This cap closes the rear of a servo cylinder, guides its rod and takes oil from the valve manifold. We build 48 a year. Distances run rearward from the face against the barrel.

- Barrel: 140 mm spigot entering 16 mm; four M16 screws on an 88 mm radius, put in from the rear; three oil lines at (84, −13), (84, 10) and (−85, 0) mm from the axis, upward and sideways.
- Piston: 116.7 mm across, stops at 43 mm, arrives at up to 740 mm/s and must be slowed over the last 12 mm.
- Rod: 100 mm, in a pressed bush 110 mm across and 48 mm long with four oil-fed pads; then seal and wiper.
- Sensor housing: 146 mm bore, starting at 56 mm, held by four M10 rods on a 63.5 mm radius.
- Manifold, 100 mm above the axis: working ports at 12 mm (−13 mm sideways) and 26 mm (25 mm sideways), bearing supply at 44 mm (10 mm sideways); four M6 screws, 31 mm to either side, at 6 and 50 mm.
- Side plates 208 mm apart bear on the neighbours, not on this cap; a 12 mm dowel enters from each, at 16.5 mm, 18.5 mm below the axis.
- Drain hose: M14 × 1.5 end, from straight below, at 45 mm.
- Clocking: one 8 mm pin to the barrel and one to the sensor housing, both at (−37.2, 79.8) mm from the axis, upward and sideways.
- Supply 210 bar; 129 L/min.

Everything that guides the rod must be concentric, so the cap is turned from C45 and its seats ground; flats, pockets and drillings follow on a mill.

The piston enters a recess 12 mm deep with 0.06 mm of gap on the radius. The trapped oil slows it, and it stops on steel, 1 mm before the bush.

Bearing oil runs in a groove round the outside of the rear register, between two O-ring grooves. Four threaded holes in its floor take the restrictors, so supply pressure never reaches the back of the bush. Behind the bush lie a drain groove, the seal and the wiper.

Working oilways are at least 14 mm: 129 L/min gives 14 m/s. Four pockets, 38 mm wide and open to the rear, let the M16 heads sit 24 mm from the barrel, inside the 215 mm outline.

The side flats stand 103.5 mm from the axis, which leaves the plates 0.5 mm clear. The top flat, at 100 mm, is the manifold's seat.

CAD program (build123d, mm):

```python
"""Rear cap. The origin lies on the axis, 28 mm behind the face against the barrel; z points to the barrel, x upward and y sideways."""

from functools import cache
from math import cos, radians, sin, sqrt, tan
from typing import NamedTuple
from build123d import *

BODY_R = 107.5
SIDE_FLAT = 104
TOP_FLAT, FLAT_RELIEF = 100, 0.5  # the manifold bears on this cap only, and the side plates on the barrel and the sensor housing only
CAP_HALF = 28
BORE_R = 58.5
ROD_R = 50
PISTON_PLAY = 0.15
CUSHION_PLAY = 0.06
PISTON_REST = -15  # the rear stop
SPIGOT_R, PILOT_R, CHAMBER_R = 70, 73, 68
RING_WIDTH, RING_DEPTH, RING_LEAD = 4.8, 2.8, (1, 2.5)  # groove and lead-in for an O-ring of 3.5 mm cord
CUSHION, PORT_GAP = 12, 15
CAP_BOLT_R, TIE_R = 88, 63.5
CAP_PIN_D, CAP_PIN_LENGTH, CAP_PIN_ANGLE, CAP_PIN_FIT = 8, 20, 115, 0.02
POCKET_WIDTH, POCKET_FLOOR, POCKET_SEAT, POCKET_CORNER = 38, 74.5, 4, 6.5
WIPER_AT, WIPER_WIDTH, WIPER_R = 2, 5, 54
SEAL_AT, SEAL_WIDTH, SEAL_R = 10, 6, 55
DRAIN_FROM, GLAND, DRAIN_R = 19, 27, 52
BUSH_R = 55
REAR_BUSH = 48
BUSH_SINK = 1
PAD_ANGLE = 45
SUPPLY_AT, SUPPLY_WIDTH, SUPPLY_RINGS = 17, 8, 10  # the groove round the cap's register, from its shoulder, and the O-rings from the groove
CAPILLARY_SIZE = 6
CAPILLARY_PITCH = 0.75
CAPILLARY_SEAT = (11, 5.5)
DRAIN_POCKET_WIDTH, DRAIN_POCKET_R, DRAIN_POCKET_REACH = 4, 22.5, 62
RETRACT_GALLERY, FEED_GALLERY, DRAIN_GALLERY = (84, -13), (84, 10), (-85, 0)
EXTEND_PORT, LINK_R, LINK_MOUTH = (59, 25), 61.5, (9, 10)
EXTEND_Z, RETRACT_Z, FEED_Z, DRAIN_Z = 2, 16, -16, -17
WORK_D = 14
FACE_SEAT = 1.5  # depth of a recess for an O-ring of 2 mm cord
MANIFOLD_SCREW = (31, 22)
PIN_AT = (11.5, -18.5)  # along and above the actuator's axis
PIN_D = 12
PIN_DEPTH = 20
PIN_BOND = 0.02
REAR_FACE = PISTON_REST - BUSH_SINK - REAR_BUSH - GLAND
CUSHION_R = BORE_R - PISTON_PLAY + CUSHION_PLAY
DRAIN_AT = (DRAIN_FROM + GLAND) / 2
PITCH = {4: 0.7, 5: 0.8, 6: 1, 8: 1.25, 10: 1.5, 12: 1.75, 16: 2, 20: 2.5, 24: 3}
X, Y, Z = Vector(1, 0, 0), Vector(0, 1, 0), Vector(0, 0, 1)
UP = (Align.CENTER, Align.CENTER, Align.MIN)
BOTH = (1, -1)


def polar(r, angle):
    return r * cos(radians(angle)), r * sin(radians(angle))


def circle_of(r, count, start=0):
    return [polar(r, start + 360 * k / count) for k in range(count)]


def facing(at, way, x_dir=None):
    """The place of a piece whose own z points this way."""
    return Location(Plane(origin=at, z_dir=way, x_dir=x_dir))


class Bore(NamedTuple):
    """A drilled hole, with a thread (size, pitch, depth) and a flat recess (diameter, depth) if it has them."""

    at: tuple
    along: Vector
    d: float
    depth: float
    thread: tuple = None
    recess: tuple = None


def tapped(at, along, size, depth, pitch=None, drilled=None, recess=None):
    pitch = pitch or PITCH[size]
    return Bore(at, along, round(size - pitch + 0.01, 1), drilled or depth + 2.5 * pitch, (size, pitch, depth), recess)


def tapped_through(at, along, size, thick, pitch=None):
    return tapped(at, along, size, thick + 2 * (pitch or PITCH[size]) + 0.5, pitch)


@cache
def hole_shape(d, depth, thread, recess):
    steps = [step for step in (recess, thread and thread[::2], (d, depth)) if step]
    points, z = [(0, -0.5)], -0.5
    for across, deep in steps:
        points += [(across / 2, z), (across / 2, deep)]
        z = deep
    with BuildPart() as hole:
        revolve(outline([*dict.fromkeys(points), (0, depth + d / 2 / tan(radians(59)))], Plane.XZ))
    return hole.part


def drill(bores):
    add([hole_shape(*b[2:]).moved(facing(b.at, b.along)) for b in bores], mode=Mode.SUBTRACT)


class Arc(NamedTuple):
    """The end of an arc in a profile; a positive radius turns left."""

    r: float
    z: float
    radius: float


class Round(NamedTuple):
    """A turned piece: corners (r, z) or (r, z, chamfer) outside and inside, both with z rising; grooves (from, to, r)."""

    outside: list
    inside: list = ()
    grooves: list = ()
    inner_grooves: list = ()


def chamfered(part):
    """The outside and the inside of a turned piece, with the chamfers worked in."""
    inside = part.inside or [(0, part.outside[0][1]), (0, part.outside[-1][1])]
    loop, corners = [*part.outside, *inside[::-1]], []
    for k, p in enumerate(loop):
        if isinstance(p, Arc) or len(p) == 2:
            corners.append([p])
        else:
            ways = [(Vector(*q[:2]) - Vector(*p[:2])).normalized() * p[2] for q in (loop[k - 1], loop[(k + 1) % len(loop)])]
            corners.append([(p[0] + way.X, p[1] + way.Y) for way in ways])
    count = len(part.outside)
    return sum(corners[:count], []), sum(corners[count:], [])[::-1]


def outline(points, plane=Plane.XY, rounds=()):
    """A closed sketch through points; rounds lists (corner, radius)."""
    with BuildSketch() as sketch:
        with BuildLine():
            Polyline(*points, close=True)
        make_face()
        for corner, radius in rounds:
            fillet(sketch.vertices().sort_by_distance(corner)[0], radius)
    return plane * sketch.sketch


def section(part):
    """Half the section of a turned piece, to be revolved about z."""
    outside, inside = chamfered(part)
    with BuildSketch(Plane.XZ) as sketch:
        with BuildLine():
            for side in (outside, inside):
                for a, b in zip(side, side[1:]):
                    RadiusArc(a[:2], b[:2], -b.radius) if isinstance(b, Arc) else Line(a[:2], b[:2])
            Line(outside[0][:2], inside[0][:2])
            Line(outside[-1][:2], inside[-1][:2])
        make_face()
        for grooves, way in ((part.grooves, Align.MIN), (part.inner_grooves, Align.MAX)):
            for low, high, r in grooves:
                with Locations((r, low)):
                    Rectangle(12, high - low, align=(way, Align.MIN), mode=Mode.SUBTRACT)
    return sketch.sketch


def flat(way, height, low, high):
    """Mills a flat across a round piece, height from its axis, from low to high along it."""
    with Locations(facing(way * height + Z * (low + high) / 2, way, Z)):
        Box(high - low, 2 * BODY_R, 20, align=UP, mode=Mode.SUBTRACT)


def cap_inside(stop, face):
    """Cushion, bush seat and gland of an end cap, between the piston's stop and the outer face."""
    way = 1 if face > stop else -1
    steps = [(CUSHION_R, stop - way * CUSHION, 0.5), (CUSHION_R, stop), (BUSH_R, stop, 0.3), (BUSH_R, face - way * GLAND), (ROD_R + 0.5, face - way * GLAND), (ROD_R + 0.5, face, 0.5)]
    grooves = [(DRAIN_FROM, GLAND, DRAIN_R), (SEAL_AT, SEAL_AT + SEAL_WIDTH, SEAL_R), (WIPER_AT, WIPER_AT + WIPER_WIDTH, WIPER_R)]
    return steps[::way], [(*sorted((face - way * a, face - way * b)), r) for a, b, r in grooves]


def supply_grooves(r, z):
    return [(z + way * SUPPLY_RINGS - width / 2, z + way * SUPPLY_RINGS + width / 2, r - RING_DEPTH) for way, width in ((-1, RING_WIDTH), (1, RING_WIDTH), (0, SUPPLY_WIDTH))]


def capillary_holes(r, z):
    return [tapped_through((*p, z), -Vector(*p).normalized(), CAPILLARY_SIZE, r - BUSH_R, CAPILLARY_PITCH)._replace(recess=CAPILLARY_SEAT) for p in circle_of(r, 4, PAD_ANGLE)]


def supply_hole(r, z):
    """From the groove down into the feed link."""
    way = Vector(*FEED_LINK).normalized()
    return Bore(tuple(way * (r - RING_DEPTH) + Z * z), -way, 6, r - RING_DEPTH - LINK_R)


def link_holes(at, face, to):
    """The mouth of an oilway that runs along the cap under the grooves, and the oilway with the thread for its plug."""
    way = Z if to > face else -Z
    return Bore((*at, face), way, *LINK_MOUTH), tapped((*at, face + way.Z * LINK_MOUTH[1]), way, 8, 9.5, 1, drilled=abs(to - face) - LINK_MOUTH[1])


def cap_pin_hole(z, way, fit=CAP_PIN_FIT):
    return Bore((*CAP_PIN, z), way, CAP_PIN_D + fit, CAP_PIN_LENGTH / 2 + 2)


def ring_mouth(r, z):
    """The end of a bore that O-rings enter."""
    return [(r, z - RING_LEAD[1]), (r + RING_LEAD[0], z)]


CAP_BOLTS, TIES, CAP_PIN = circle_of(CAP_BOLT_R, 4, 45), circle_of(TIE_R, 4, 45), polar(CAP_BOLT_R, CAP_PIN_ANGLE)
GALLERIES = (RETRACT_GALLERY, FEED_GALLERY, DRAIN_GALLERY)
GALLERY_SEAT = (21, FACE_SEAT)
BORE_FROM = PISTON_REST + CUSHION + PORT_GAP - CAP_HALF
REAR_SUPPLY_Z = -CAP_HALF - SUPPLY_AT
FEED_LINK, DRAIN_LINK = (sqrt(LINK_R**2 - FEED_GALLERY[1] ** 2), FEED_GALLERY[1]), (-LINK_R, 0)
REAR_INSIDE, REAR_GROOVES = cap_inside(PISTON_REST, REAR_FACE)
REAR_CAP = Round([(PILOT_R - 0.03, REAR_FACE, 1), (PILOT_R - 0.03, -CAP_HALF), (BODY_R, -CAP_HALF, 1), (BODY_R, CAP_HALF, 1)],
                 [*REAR_INSIDE, (CHAMBER_R, PISTON_REST + CUSHION), (CHAMBER_R, CAP_HALF + BORE_FROM - 1), (SPIGOT_R, CAP_HALF + BORE_FROM - 1), *ring_mouth(SPIGOT_R, CAP_HALF)],
                 supply_grooves(PILOT_R, REAR_SUPPLY_Z), REAR_GROOVES)
REAR_FLATS = [(way, height, -CAP_HALF - 1, CAP_HALF + 1) for way, height in ((Y, SIDE_FLAT - FLAT_RELIEF), (-Y, SIDE_FLAT - FLAT_RELIEF), (X, TOP_FLAT))]
REAR_GALLERIES = [Bore((*p, CAP_HALF), -Z, d, CAP_HALF - to, recess=GALLERY_SEAT) for p, d, to in zip(GALLERIES, (15, 8, 8), (RETRACT_Z - 4, FEED_Z - 2, DRAIN_Z - 2))]
REAR_DRAIN = tapped((-BODY_R, 0, DRAIN_Z), X, 14, 15, 1.5, recess=(20, 2))  # ISO 9974 port
REAR_OILWAYS = [Bore((TOP_FLAT, EXTEND_PORT[1], EXTEND_Z), -X, WORK_D, TOP_FLAT - EXTEND_PORT[0]),
                Bore((TOP_FLAT, RETRACT_GALLERY[1], RETRACT_Z), -X, WORK_D, TOP_FLAT - RETRACT_GALLERY[0]),
                Bore((TOP_FLAT, FEED_GALLERY[1], FEED_Z), -X, 7, TOP_FLAT - FEED_LINK[0] - 0.5),
                Bore(REAR_DRAIN.at, X, 7, BODY_R + DRAIN_LINK[0] - 0.5)]
REAR_LINKS = [b for p in (FEED_LINK, DRAIN_LINK) for b in link_holes(p, REAR_FACE, DRAIN_Z - 1)]
DRAIN_POCKET = (DRAIN_POCKET_R - DRAIN_POCKET_REACH, 0, REAR_FACE + DRAIN_AT)
REAR_CAPILLARIES, REAR_SUPPLY_HOLE = capillary_holes(PILOT_R, REAR_SUPPLY_Z), supply_hole(PILOT_R, REAR_SUPPLY_Z)
REAR_MANIFOLD_HOLES = [tapped((TOP_FLAT, y * MANIFOLD_SCREW[0], z * MANIFOLD_SCREW[1]), -X, 6, 12) for y in BOTH for z in BOTH]
REAR_BOLT_HOLES = [Bore((*p, CAP_HALF), -Z, 17.5, CAP_HALF - POCKET_SEAT + 1) for p in CAP_BOLTS]
REAR_TIE_HOLES = [tapped((*p, REAR_FACE), Z, 10, 17) for p in TIES]
REAR_PIN_HOLES = [Bore((PIN_AT[1], side * SIDE_FLAT, PIN_AT[0]), -side * Y, PIN_D + PIN_BOND, PIN_DEPTH + 3) for side in BOTH]
REAR_CAP_PIN_HOLES = [cap_pin_hole(side * CAP_HALF, -side * Z, side * CAP_PIN_FIT) for side in BOTH]

with BuildPart() as cap:
    revolve(section(REAR_CAP))
    for sizes in REAR_FLATS:
        flat(*sizes)
    with BuildSketch(*[Plane(Rot(0, 0, 45 + 90 * k) * facing((POCKET_FLOOR, 0, POCKET_SEAT), X, Z)) for k in range(4)]):
        RectangleRounded(2 * CAP_HALF, POCKET_WIDTH, POCKET_CORNER, align=(Align.MAX, Align.CENTER))
    extrude(amount=BODY_R, mode=Mode.SUBTRACT)
    with Locations(DRAIN_POCKET):
        Cylinder(DRAIN_POCKET_R, DRAIN_POCKET_WIDTH, mode=Mode.SUBTRACT)
    drill([*REAR_GALLERIES, REAR_DRAIN, *REAR_OILWAYS, *REAR_LINKS, REAR_SUPPLY_HOLE, *REAR_CAPILLARIES])
    drill([*REAR_MANIFOLD_HOLES, *REAR_BOLT_HOLES, *REAR_TIE_HOLES, *REAR_PIN_HOLES, *REAR_CAP_PIN_HOLES])

result = cap.part
```
